Background: this link joins the shoulder and elbow of a palletizing robot. Datum: shoulder axis; x to the elbow, z outward from the robot's middle plane; mm.

1. Shoulder reducer: face z 155, spigot 160 x 6, 24 M10 on 226 in six groups of four, driven from outside; dowel 8 at (0, −100).
2. Elbow reducer: x 920, on the inner side, seat z 135, pilot 200 x 15, 24 M10 on 224.
3. Two shoulder buffers at radius 158 to 238, z 74 to 124, are struck at −12.5°, their middles 22° to either side; 1,720 J. Each is 100 long and takes 2,200 J at 40 mm.
4. Cable channels on z 278: M6 at x 300 and 555, y ±14; and 24 either side of (972, −58), along −22°.
5. In-plane moment: 3,000 N m steady, 8,000 peak.
6. Grease drains from both reducers: from the shoulder's on its axis, from the elbow's by a port in its back at (888, 58).
7. Stiffness matters more than weight. 300 a year.
8. With the arm upright, a 6 mm mastering pin at (−144, 86.5) passes through it into the shoulder's stop boss and sets the joint's zero.

Stiffness per euro points to ductile iron, and a closed box section uses it best. The arm is sand cast lying flat round cores, with walls of about 10 mm. At the waist it is 208 wide and 112 deep, and 8,000 N m gives roughly 30 MPa there, so the drive's load is no concern.

Both ends widen to about 270 mm for the reducers. The shoulder screws come from outside, so their heads are sunk to leave 28 mm under them. The elbow reducer is screwed on from inside, and that end stays a closed dome.

Two core holes of 64 mm open on the inner side at mid-width, where in-plane bending stress is least. A cast lug strikes the buffers. Over it a pillar crosses the hollow and leads the blow into both walls. This blow is the hardest load. If the buffer's force rises evenly, 1,720 J press it in by 35 mm and end at 97 kN. That is 19,000 N m about the shoulder and under 80 MPa at the waist, but on a lever of 61 mm it puts roughly 200 MPa on the lug's root. Polyurethane stiffens as it is pressed, which adds to that, so the iron must be EN-GJS-500-7, with about 300 MPa at yield in so thick a lug.

The pads for the channels are milled in one plane at z = 278. A grease outlet lies on the shoulder axis and another behind the elbow reducer. The foot also carries a round lug with a recess, and the top two drilled ears.

The model, in CadQuery:

```python
"""Lower arm."""

import math
import cadquery as cq

LOWER_ARM = 920
NIP = 0.02
LEAD_IN = 0.8
EDGE_BREAK, CAST_EDGE = 1, 2  # the chamfer of cut edges that a hand meets, wide enough for the scatter of flame and sand; the radius of small cast edges
CLEARANCE, HEAD_SEAT = 11, 18  # M10
DOWEL_D, DOWEL_PRESSED = 8, 11  # a spigot centres each joint, the dowel only clocks it
DRAFT, STOCK = 1.2, 3
GROOVE = (3.4, 2)  # O-ring of cord 2.5: width and depth of the groove
J2_PORT_RING = (40, 2.5)  # bore, cord
PLUG_D, PLUG_SEAT, PLUG_TAP = 10, 18, 10  # DIN 908 and DIN 906, M10x1
GAUGE_D = 6


def polar(r, angle, centre=(0, 0)):
    return (centre[0] + r * math.cos(math.radians(angle)), centre[1] + r * math.sin(math.radians(angle)))


def ring(r, count, start=0.0, centre=(0, 0)):
    return [polar(r, start + 360 * k / count, centre) for k in range(count)]


def grid(xs, ys):
    return [(x, y) for x in xs for y in ys]


def flipped(points):
    return [(x, -y) for x, y in points]


J2_STOP = dict(inner=158, buffer=(80, 50, 100), top=124, lead=22, at=225, lug=-12.5, tail=238, gauge=(168, 14))
ZERO_ARM = 90  # the mastering pose
J2_GAUGE = polar(J2_STOP["gauge"][0], J2_STOP["at"] + J2_STOP["gauge"][1] - ZERO_ARM)
J2_SEAT = 70
J2_FACE = 85
J2_SPIGOT = 160
J2_SPIGOT_H = 6
J2_ARM_SCREWS = [polar(113, group + a) for group in range(-60, 300, 60) for a in (-16.5, -5.5, 5.5, 16.5)]
J3_PILOT = 200
J3_CASE_R, J3_FIRST_HOLE = 112, 7.5
J3_CASE_HOLES = ring(J3_CASE_R, 24, J3_FIRST_HOLE, (LOWER_ARM, 0))
J2_DOWEL = (0, -100)
J3_PORT = (-32, 58)  # the grease leaves by the reducer's back
ARM_FACE, ARM_MID, ARM_DISC, ARM_BACK = J2_SEAT + J2_FACE, 182, 200, 278
ARM_BOSS_R, ARM_GRIP = 135, 28
ARM_J3_FACE = 135
ARM_ROWS = [(-52, 42, 104, 164, 208), (-10, 24, 121, 162, 216), (50, -4, 122, 161, 228), (110, -62, 118, 160, 244), (180, -110, 113, 160, 262), (260, -109, 108, 160, 270),
            (450, -104, 104, 160, 272), (660, -106, 107, 160, 272), (790, -113, 116, 160, 273), (LOWER_ARM, -134, 134, 160, 275), (LOWER_ARM + 146, -134, 134, 160, 275)]
ARM_ROOM_ROWS = [(134, -72, 100, 171, 238), (170, -90, 102, 171, 247), (210, -98, 101, 171, 255), (270, -98, 97, 171, 260), (450, -94, 94, 171, 262), (660, -96, 97, 171, 262), (790, -103, 106, 171, 263),
                 (LOWER_ARM, -124, 124, 171, 265), (LOWER_ARM + 134, -124, 124, 171, 265)]
ARM_FULLNESS = (2.8, 5)
LUG, LUG_R, LUG_Z, LUG_RECESS = (-205, 100), 56, (174, 203), (60, 18)
LUG_SCREWS = ring(43, 6, 15, LUG)
EARS, EAR_HOLE = [(906, 144), (956, 150)], 10.5
J3_OUTLET, J3_OUTLET_Z = (LOWER_ARM + J3_PORT[0], J3_PORT[1]), (ARM_J3_FACE + 15.2, 266)
CORE_HOLES, CORE_HOLE_D, CORE_PAD_D = (330, 600), 64, 104
CHANNEL_PADS = (300, 555)
HEAD_PAD, HEAD_ANGLE = (972, -58), -22


def drill(points, d, z0, z1):
    """Round cutters at the points, from z0 to z1."""
    return cq.Workplane(origin=(0, 0, z0)).pushPoints(points).circle(d / 2).extrude(z1 - z0)


def bore(centre, z, d, depth):
    """The cutter of a fitting bore with its lead-in, upward from z."""
    r = d / 2
    profile = [(0, 0), (r + LEAD_IN, 0), (r, LEAD_IN), (r, depth), (0, depth)]
    return cq.Workplane("XZ", origin=(*centre, z)).polyline(profile).close().revolve(360, (0, 0, 0), (0, 1, 0))


def outline(points, radius=0):
    """A polygon with rounded corners; a third number gives a corner its own radius."""
    sketch = cq.Sketch().polygon([p[:2] for p in [*points, points[0]]])
    for p in points:
        corner = cq.selectors.NearestToPointSelector((p[0], p[1], 0))
        sketch = sketch.reset().vertices(corner).fillet(p[2] if len(p) > 2 else radius)
    return sketch.reset()


def fanned(points, angle):
    """The points turned by the angle, and then their mirror image about x."""
    half = [polar(math.hypot(x, y), math.degrees(math.atan2(y, x)) + angle) for x, y in points]
    return half + flipped(half)[::-1]


def lug_outline(stop):
    """Its flanks lie flat on the buffers as they touch."""
    flank = [(x, -stop["buffer"][2] / 2) for x in (stop["inner"] + 6, stop["tail"])]
    return outline(fanned(flank, stop["lead"]), 5)


def slab(sketch, z0, z1, draft=DRAFT):
    """The sketch drawn from z0 to z1, narrowing by the draft."""
    return cq.Workplane("XY").placeSketch(sketch).extrude(z1 - z0, taper=draft).translate((0, 0, z0))


def softened(solid, radius, face=">Z"):
    """The solid with the edges of its top or bottom face rounded."""
    return solid.faces(face).edges().fillet(radius)


def cast_rib(sketch, z0, z1, mid):
    """Both halves of a cast prism, with its edges rounded."""
    lower = softened(slab(sketch, mid, z0), CAST_EDGE, "<Z")
    return lower.add(softened(slab(sketch, mid, z1), CAST_EDGE))


def cone(r, z0, z1, centre=(0, 0), draft=DRAFT):
    """A cast boss of r at z0, narrowing toward z1."""
    tip = r - abs(z1 - z0) * math.tan(math.radians(draft))
    (low, r_low), (high, r_high) = sorted([(z0, r), (z1, tip)])
    return cq.Workplane(obj=cq.Solid.makeCone(r_low, r_high, high - low, cq.Vector(*centre, low), cq.Vector(0, 0, 1)))


def section(x, y0, y1, z0, z1, n, mid, slope):
    """The outline across X at x: y0 to y1 wide at height mid, z0 to z1 high. n, above and below: 2 an ellipse, 3 full, 6 nearly square. Both halves lean in from mid by slope, the draft."""
    y, half, edges = (y0 + y1) / 2, (y1 - y0) / 2, []
    for high, power in zip((z1 - mid, z0 - mid), n):
        lean = min(slope * abs(high), 0.6 * half)
        turns = [k * math.pi / 400 for k in range(401)]
        rise = [abs(math.sin(t)) ** (2 / power) if 0 < k < 400 else 0 for k, t in enumerate(turns)]
        fine = [cq.Vector(x, y + (half - lean * r) * math.copysign(abs(math.cos(t)) ** (2 / power), math.cos(t)), mid + high * r) for t, r in zip(turns, rise)]
        run = [0]
        for a, b in zip(fine, fine[1:]):
            run.append(run[-1] + (b - a).Length)
        points = [fine[0]]
        for k in range(1, 12):
            s = run[-1] * k / 12
            i = max(j for j, length in enumerate(run) if length <= s)
            points.append(fine[i] + (fine[i + 1] - fine[i]) * ((s - run[i]) / (run[i + 1] - run[i])))
        points.append(fine[-1])
        ways = [cq.Vector(0, -lean, way * high).normalized() * (run[-1] / 12) for way in (1, -1)]
        edges.append(cq.Edge.makeSpline(points, tangents=ways, parameters=list(range(13)), scale=False))
    return cq.Wire.assembleEdges(edges)


def rounded(s, depth):
    """Rows that close the end s over depth with a dome."""
    x, y0, y1, z0, z1, n, mid = s
    y, out = (y0 + y1) / 2, []
    for f in (0.12, 0.2, 0.3, 0.4, 0.5, 0.6, 0.7, 0.8, 0.87, 0.93, 0.97, 0.99, 1):
        out.append((x + depth * (1 - math.sqrt(1 - f * f)), y + (y0 - y) * f, y + (y1 - y) * f, mid + (z0 - mid) * f, mid + (z1 - mid) * f, n, mid))
    return out


def even(rows):
    """Rows at even steps, on curves that pass through the given ones and never overshoot them: a loft through uneven sections bulges."""
    flat = [(*r[:5], *r[5], r[6]) for r in rows]
    steps = [math.hypot(b[0] - a[0], max(abs(v - u) for u, v in zip(a[1:5], b[1:5]))) for a, b in zip(flat, flat[1:])]
    rates = [[(v - u) / h for u, v in zip(a, b)] for a, b, h in zip(flat, flat[1:], steps)]
    slopes = [rates[0], *([2 * p * q / (p + q) if p * q > 0 else 0 for p, q in zip(a, b)] for a, b in zip(rates, rates[1:])), rates[-1]]
    out, count = [], min(max(round(sum(steps) / 15), 20), 40)
    for i in range(count):
        s, k = i * sum(steps) / (count - 1), 0
        while k < len(steps) - 1 and s > steps[k]:
            s, k = s - steps[k], k + 1
        t, h = s / steps[k], steps[k]
        r = [(1 + 2 * t) * (1 - t) ** 2 * a + t * (1 - t) ** 2 * h * p + t * t * (3 - 2 * t) * b + t * t * (t - 1) * h * q for a, b, p, q in zip(flat[k], flat[k + 1], slopes[k], slopes[k + 1])]
        out.append((*r[:5], (r[5], r[6]), r[7]))
    return out


def body(rows, start, end, draft=1.5):
    """A smooth solid along X through rows (x, y0, y1, z0, z1, n, mid).
    start, end: the depth of the dome that closes that end inside the first or last x; the next row lies further in."""
    rows = even([*rounded(rows[0], start), *rows[1:-1], *rounded(rows[-1], -end)[::-1]])
    near = [(rows[max(k - 1, 0)], rows[min(k + 1, len(rows) - 1)]) for k in range(len(rows))]
    steep = [min(math.hypot(1, max(abs(b[1] - a[1]), abs(b[2] - a[2])) / (b[0] - a[0])), 4) for a, b in near]
    wires = [section(*r, math.tan(math.radians(draft)) * s) for r, s in zip(rows, steep)]
    return cq.Workplane(obj=cq.Solid.makeLoft(wires))


def arm_rows(rows):
    return [(*row, ARM_FULLNESS, ARM_MID) for row in rows]


def lower_arm_skin():
    """Parted on the plane z = ARM_MID."""
    top = (LOWER_ARM, 0)
    web = outline([(20, -131), (110, -119), (215, -106), (215, 60), (20, 60)], 5)
    neck = outline([(-60, 60), (-122, 44), (-160, 74), (-190, 70), (-185, 126), (-140, 110), (-75, 108)], 6)
    fin = outline([(1030, -10), (1075, -38), (1118, -116), (1092, -132), (975, -108)], 10)
    ears = outline([(850, 112, 3), (898, 160, 22), (974, 169, 18), (984, 100, 3)])
    stop = softened(slab(lug_outline(J2_STOP), ARM_MID, J2_STOP["top"] - J2_STOP["buffer"][1]), CAST_EDGE, "<Z")
    skin = (
        body(arm_rows(ARM_ROWS), start=22, end=144)
        .union(cone(ARM_BOSS_R, ARM_MID, ARM_FACE - STOCK).add(softened(cone(ARM_BOSS_R, ARM_MID, ARM_DISC), 6)))
        .union(cast_rib(web, 163, ARM_DISC - 1, ARM_MID))
        .union(cast_rib(neck, LUG_Z[0] + 2, ARM_DISC - 3, ARM_MID))
        .union(softened(cone(LUG_R, ARM_MID, LUG_Z[0], LUG), 3, "<Z").add(cone(LUG_R, ARM_MID, LUG_Z[1] + STOCK, LUG)))
        .union(cone(ARM_BOSS_R - 6, ARM_MID - 2, ARM_J3_FACE - STOCK, top))
        .union(cast_rib(fin, 170, 196, ARM_MID))
        .union(cast_rib(ears, 166, 202, ARM_MID))
    )
    for x in CORE_HOLES:
        skin = skin.union(cone(CORE_PAD_D / 2, 170, ARM_FACE - STOCK, (x, 0)))
    skin = skin.union(stop.rotate((0, 0, 0), (0, 0, 1), J2_STOP["lug"]))
    for x in CHANNEL_PADS:
        skin = skin.union(cone(26, 240, ARM_BACK + STOCK, (x, 0)))
    head = cq.Workplane(origin=(*HEAD_PAD, 200)).slot2D(84, 36, HEAD_ANGLE).extrude(ARM_BACK + STOCK - 200, taper=DRAFT)
    return skin.union(head)


def lower_arm_room():
    """The cores, with prints through the J3 seat, the two core holes and the pocket in the root."""
    pocket = outline([(-8, 52), (30, 36), (92, -14), (94, 30), (52, 78), (-8, 94)], 12)
    pillar = outline([(165, -17), (251, -2), (234, -80), (195, -80), (157, -54)], 11)  # the core passes all round it
    room = (
        softened(slab(pocket, ARM_FACE - STOCK - 1, 202, 3), 8)
        .union(slab(pocket, ARM_FACE - STOCK - 1, ARM_FACE - 45, 3))
        .union(body(arm_rows(ARM_ROOM_ROWS), start=24, end=132))
        .union(cone(J3_PILOT / 2 - STOCK, ARM_MID - 3, ARM_J3_FACE - 45, (LOWER_ARM, 0)))
    )
    for x in CORE_HOLES:
        room = room.union(cone(CORE_HOLE_D / 2, ARM_MID - 3, ARM_FACE - 45, (x, 0)))
    passage = cq.Workplane(origin=(152, 68, 174)).slot2D(104, 48, -10).extrude(220 - 174, taper=DRAFT)
    return (
        room.union(softened(passage, 10))
        .cut(slab(pillar, ARM_FACE, ARM_BACK))  # a pillar that leads the stop's load into both walls
        .cut(cone(16, ARM_BACK, J3_OUTLET_Z[0] - STOCK, J3_OUTLET))
    )


HEAD_SCREWS = [polar(r, HEAD_ANGLE, HEAD_PAD) for r in (-24, 24)]
CHANNEL_SCREWS = grid(CHANNEL_PADS, (-14, 14))

part = lower_arm_skin().cut(lower_arm_room())

# J2 seat, with its O-ring groove, grease outlet, dowel and gauge hole
(inside, cord), (width, deep) = J2_PORT_RING, GROOVE
groove = (
    cq.Workplane(origin=(0, 0, ARM_FACE + J2_SPIGOT_H))
    .circle((inside + cord + width) / 2)
    .circle((inside + cord - width) / 2)
    .extrude(deep)
)
part = (
    part.cut(drill([(0, 0)], 2 * ARM_BOSS_R, ARM_FACE, ARM_FACE - 30))
    .cut(bore((0, 0), ARM_FACE, J2_SPIGOT, J2_SPIGOT_H + 0.2))
    .cut(groove)
    .cut(drill([(0, 0)], PLUG_D, ARM_DISC + 3, ARM_DISC - PLUG_TAP))
    .cut(drill([(0, 0)], PLUG_D - 1, ARM_DISC, ARM_FACE))
    .cut(drill([J2_DOWEL], DOWEL_D - NIP, ARM_FACE, ARM_FACE + DOWEL_PRESSED))
    .cut(drill([J2_GAUGE], GAUGE_D, ARM_BACK, ARM_FACE))
)

# core holes' covers
for x in CORE_HOLES:
    part = part.cut(drill([(x, 0)], CORE_PAD_D + 4, ARM_FACE, ARM_FACE - 30))
    part = part.cut(drill(ring(43, 4, 45, (x, 0)), 6, ARM_FACE, ARM_FACE + 12))

# J3 seat and its grease outlet
part = (
    part.cut(drill([(LOWER_ARM, 0)], 2 * ARM_BOSS_R, ARM_J3_FACE, ARM_J3_FACE - 30))
    .cut(bore((LOWER_ARM, 0), ARM_J3_FACE, J3_PILOT, J3_OUTLET_Z[0] - ARM_J3_FACE))
    .cut(drill(J3_CASE_HOLES, 10, ARM_J3_FACE, ARM_J3_FACE + 26))
    .cut(drill([J3_OUTLET], PLUG_SEAT, J3_OUTLET_Z[1], J3_OUTLET_Z[1] + 12))
    .cut(drill([J3_OUTLET], PLUG_D, J3_OUTLET_Z[1] + 3, J3_OUTLET_Z[1] - PLUG_TAP))
    .cut(drill([J3_OUTLET], PLUG_D - 1, J3_OUTLET_Z[1], J3_OUTLET_Z[0]))
)

# screws of the J2 joint, with their heads' seats
part = part.cut(drill(J2_ARM_SCREWS, HEAD_SEAT, ARM_BACK, ARM_FACE + ARM_GRIP))
part = part.cut(drill(J2_ARM_SCREWS, CLEARANCE, ARM_BACK, ARM_FACE))

# lug, ears and the pads on the back
part = (
    part.cut(drill([LUG], 2 * LUG_R + 4, LUG_Z[1], LUG_Z[1] + 30))
    .cut(drill(LUG_SCREWS, 6, LUG_Z[1], LUG_Z[1] - 14))
    .cut(drill([LUG], LUG_RECESS[0], LUG_Z[1], LUG_Z[1] - LUG_RECESS[1]))
    .cut(drill(EARS, EAR_HOLE, ARM_BACK, 160))
    .cut(cq.Workplane(origin=(660, 0, ARM_BACK)).box(800, 200, 30, centered=(True, True, False)))
    .cut(drill(CHANNEL_SCREWS + HEAD_SCREWS, 6, ARM_BACK, ARM_BACK - 13))
)

# the outlines of the flat faces at these heights
levels = (ARM_J3_FACE, ARM_FACE, LUG_Z[1], ARM_BACK)
flats = part.faces("|Z").filter(lambda f: any(abs(f.Center().z - z) < 0.01 for z in levels)).vals()
rims = [edge for face in flats for edge in face.outerWire().Edges()]
result = part.newObject(rims).chamfer(EDGE_BREAK)
```
